This is the ring of a vacuum butterfly valve, clamped between two 100A flanges; 300 a year. Heights count from the shaft's axis, distances from the bore's centre.
- Flanges: outside 185, eight 12 mm holes on 160, the first 22.5° from the shaft. Upper face at +10, with a groove 120 to 130, 3 deep. Lower face at −15, flat from the bore to at least 135.
- Shaft line: 1.5 beside the centre. Far bush, 12 mm press fit, from 53.5 to 65.5. Near bush, the same fit, from 53.5 to 68, then a flange 15.5 across to 69.7. Gland, 17 mm, from 70 to 90, its collar seated at 90, with two M3 screws 25 apart.
- Disc: its 3 mm seal ring bears at 100 mm diameter, height −10, and swings about the shaft.
- Drive: sits on the rim, with two M6 screws parallel to the shaft, 44 to either side of the bore's centre.

One atmosphere puts 800 N on the shaft. Vacuum 1e-5 Pa, bakes at 120 °C. Our lathes cannot cut face grooves.

Vacuum and baking call for 304, turned from a solid slice. The rim is 20 thick. The ring bears level with its underside, so a raised face, 145 across and 5 high, carries the seat on below it.

The seat is a ground cone from 108 to 99. Its slope of 11.6° matches the ring's path at the seat, atan(10/48.5), so the squeeze builds up gradually as the ring closes.

Both bush seats and the gland's bore are cut from the drive's side in one line. The far seat is blind, which leaves no second leak path. The face groove is milled in concentric laps. Only 1 mm of steel stays between its floor and the 12 mm bore, so neither can grow. A flat on the rim seats the gland's collar, and spot faces give the M6 holes a square start on the round rim.

The part in build123d (millimetres):

```python
"""Body."""

from math import cos, pi, sin
from build123d import *

EDGE = 0.5  # edge chamfer
LEAD = 0.4
PITCH = {2: 0.4, 2.5: 0.45, 3: 0.5, 4: 0.7, 5: 0.8, 6: 1, 8: 1.25}
BODY_D = 185
BODY_T = 20
FACE_D, FACE_H = 145, 5  # the flat face is raised, so the shut disc lies within the faces
BOLT_CIRCLE, BOLT_D, BOLTS = 160, 12, 8
GROOVE_IN, GROOVE_OUT, GROOVE_DEEP, GROOVE_EDGE = 120, 130, 3, 0.3  # milled in concentric laps instead of turned
MOUTH_D = 108
SEAT_D, THROAT_D = 100, 99  # one cone, tangent to the ring's swing: where the ring bears, and where it ends
OFFSET = 1.5  # shaft beside the bore's centre, so that the disc lifts as it turns
RIM_FLAT, GLAND_SEAT, GLAND_TAP, MOUNT_SEAT, MOUNT_TAP = 90, 22, 7.5, 79, 11  # seats for gland and screws
FACE_Z = -BODY_T / 2 - FACE_H
SPOT_D = 7.5  # spot faces
DISC_SEAL = 6
FLATS = 8
BUSH_D, BUSH_L, BUSH_AT = 12, 12, 53.5
GLAND_D = 17
COLLAR_T = 5
GLAND_PITCH = 25
SEAT_Z = -FLATS / 2 - DISC_SEAL
THROAT_Z = SEAT_Z - (SEAT_D - THROAT_D) * (BODY_T / 2 - EDGE - SEAT_Z) / (MOUTH_D - SEAT_D)
MOUNT_PITCH = 88
UP = (Align.CENTER, Align.CENTER, Align.MIN)
BOLT_HOLES = [(BOLT_CIRCLE / 2 * cos(a), BOLT_CIRCLE / 2 * sin(a)) for a in (pi * (2 * i + 1) / BOLTS for i in range(BOLTS))]
MOUNT_X = -MOUNT_PITCH / 2, MOUNT_PITCH / 2
GLAND_SCREWS = (-GLAND_PITCH / 2, 0), (GLAND_PITCH / 2, 0)


def drilled(d, depth):
    """Depth of the core hole under a thread."""
    return depth + 1.6 * PITCH[d]


def tapped_hole(d, depth):
    CounterBoreHole((d - PITCH[d]) / 2, d / 2, depth, drilled(d, depth))


top = BODY_T / 2
with BuildPart() as body:
    with BuildSketch(Plane.XZ) as section:
        Polygon((THROAT_D / 2 + LEAD, FACE_Z), (FACE_D / 2 - EDGE, FACE_Z), (FACE_D / 2, FACE_Z + EDGE), (FACE_D / 2, -top), (BODY_D / 2, -top),
                (BODY_D / 2, top), (MOUTH_D / 2 + EDGE, top), (MOUTH_D / 2, top - EDGE), (THROAT_D / 2, THROAT_Z), align=None)
        chamfer(section.vertices().group_by(Axis.X)[-1], EDGE)
        with Locations(((GROOVE_IN + GROOVE_OUT) / 4, top)):
            Rectangle((GROOVE_OUT - GROOVE_IN) / 2, 2 * GROOVE_DEEP, mode=Mode.SUBTRACT)
        chamfer(section.vertices().group_by(Axis.Y)[-1].sort_by(Axis.X)[1:3], GROOVE_EDGE)
    revolve(axis=Axis.Z)
    with Locations((0, 0, top)), Locations(*BOLT_HOLES):
        CounterSinkHole(BOLT_D / 2, BOLT_D / 2 + EDGE, counter_sink_angle=90)
    with Locations(Plane.XZ.offset(RIM_FLAT)), Locations((OFFSET, 0)):
        Box(BODY_D, BODY_T, COLLAR_T, align=UP, mode=Mode.SUBTRACT)
        CounterBoreHole(BUSH_D / 2, GLAND_D / 2, GLAND_SEAT, RIM_FLAT + BUSH_AT + BUSH_L)  # the far seat is blind
        CounterSinkHole(GLAND_D / 2, GLAND_D / 2 + EDGE, GLAND_SEAT, 60)
        with Locations(*GLAND_SCREWS):
            tapped_hole(3, GLAND_TAP)
    with Locations(Plane.XZ.offset(MOUNT_SEAT)), Locations(*[(x, 0) for x in MOUNT_X]):
        Cylinder(SPOT_D / 2, SPOT_D, align=UP, mode=Mode.SUBTRACT)
        tapped_hole(6, MOUNT_TAP)

result = body.part
```
